The body of a two-cup vacuum gripper for battery packs bolts under a robot's tool flange. Datum: tool axis and flange face; depths downward, in mm.

- Flange ISO 9409-1-25-4-M4: recess 16, 4 deep; four M4 threads on a 25 circle at 45°; a 4 mm dowel at (0, 12.5), standing out 4.
- Two sprung cup stems at (0, ±41), sliding 8. Each has a guide screwed in from below, M16 × 1, 8 long, head 18; a 14 collar; a spring 13 across; and at the top a bush 8 × 4, ending 32 above the guide's seat.
- A 5 mm zeroing pin passes up at (0, 26).
- Load 30 N; each cup can pull 64 N.
- 100 a year.

The stems set the height: from guide seat to upper bush they need 32 mm, so the block is 32 mm high. In plan it is a slot shape, 102 × 30 mm, which leaves 2 mm of wall outside the guide's thread at each end. The forces are small, so I mill it from 6061-T6 and leave it bare.

Each stem's thread, chamber and bush bore are cut from below in one setting, so the stem runs true. The chamber is 15 mm across, clear of the 14 mm collar, and ends 28 mm up, where the 8 mm bush bore begins.

The flange screws also enter from below. Their heads are sunk 22 mm, so a short M4 screw clamps 10 mm of metal. A spigot 3 mm high fits the 16 mm recess, and the dowel fixes the heading. The front face stays plain: a drilled dimple there, 3 mm across and 1.5 deep, would hold nothing, and it alone would need a setting from the side. So the block is cut from above and below only.

The model, in CadQuery:

```python
"""Tool block."""

import math
import cadquery as cq


def polar(radius, angle, start=(0, 0)):
    return (start[0] + radius * math.cos(math.radians(angle)), start[1] + radius * math.sin(math.radians(angle)))


def ring(circle, count, first=0):
    return [polar(circle / 2, first + k * 360 / count) for k in range(count)]


def both(*points):
    return [(x, side * y) for x, y in points for side in (1, -1)]


SLIP = 0.02
LEAD = -0.5
CLEAR = {3: 3.4, 4: 4.5, 5: 5.5, 6: 6.6, 8: 9}
COUNTERBORE = {3: 6.2, 4: 7.5, 5: 9, 6: 11, 8: 15}
SMALL_DOWEL = 4
ZERO_PIN = 5
TOOL_ZERO = (0, 26)
TOOL_RECESS = 16
BLOCK_SCREWS = ring(25, 4, 45)
TOOL_DOWEL = (0, 12.5)
BLOCK_L, BLOCK_W, BLOCK_H, CUPS = 102, 30, 32, both((0, 41))
GUIDE_THREAD = 16
GUIDE_L = 8
CHAMBER_D = 15
CHAMBER_L = 28
TIP_BUSH = (6, 8, 4)


def reamed(d, depth, place):
    """A blind H7 hole for a dowel."""
    drill = d / 2 - 0.1
    return (
        cq.Workplane("XZ", origin=(*place, 0))
        .polyline([
            (0, 0),
            (d / 2, 0),
            (d / 2, -depth),
            (drill, -depth),
            (drill, -depth - 1),
            (0, -depth - 1 - drill / math.tan(math.radians(59))),
        ])
        .close()
        .revolve(360, (0, 0), (0, 1))
    )


spigot = (
    cq.Workplane("XY")
    .circle((TOOL_RECESS - SLIP) / 2)
    .extrude(3)
    .edges(">Z")
    .chamfer(-LEAD)
)

block = (
    cq.Workplane("XY")
    .slot2D(BLOCK_L, BLOCK_W, 90)
    .extrude(-BLOCK_H)
    .faces("|Z")
    .edges()
    .chamfer(-LEAD)
    .union(spigot)
)

block = (
    block.faces("<Z")
    .workplane(origin=(0, 0, -BLOCK_H))
    .pushPoints(BLOCK_SCREWS)
    .cboreHole(CLEAR[4], COUNTERBORE[4], BLOCK_H - 10)
)

block = (
    block.faces("<Z")
    .workplane(origin=(0, 0, -BLOCK_H))
    .pushPoints(CUPS)
    .cboreHole(TIP_BUSH[1], CHAMBER_D, CHAMBER_L)
    .faces("<Z")
    .workplane(origin=(0, 0, -BLOCK_H))
    .pushPoints(CUPS)
    .hole(GUIDE_THREAD, GUIDE_L + 1)
)

block = block.cut(reamed(SMALL_DOWEL, 4.5, TOOL_DOWEL))

# the zero pin goes up through here into the wrist adapter
block = (
    block.faces(">Z")
    .workplane(origin=(0, 0, 0))
    .pushPoints([TOOL_ZERO])
    .hole(ZERO_PIN)
)

result = block
```
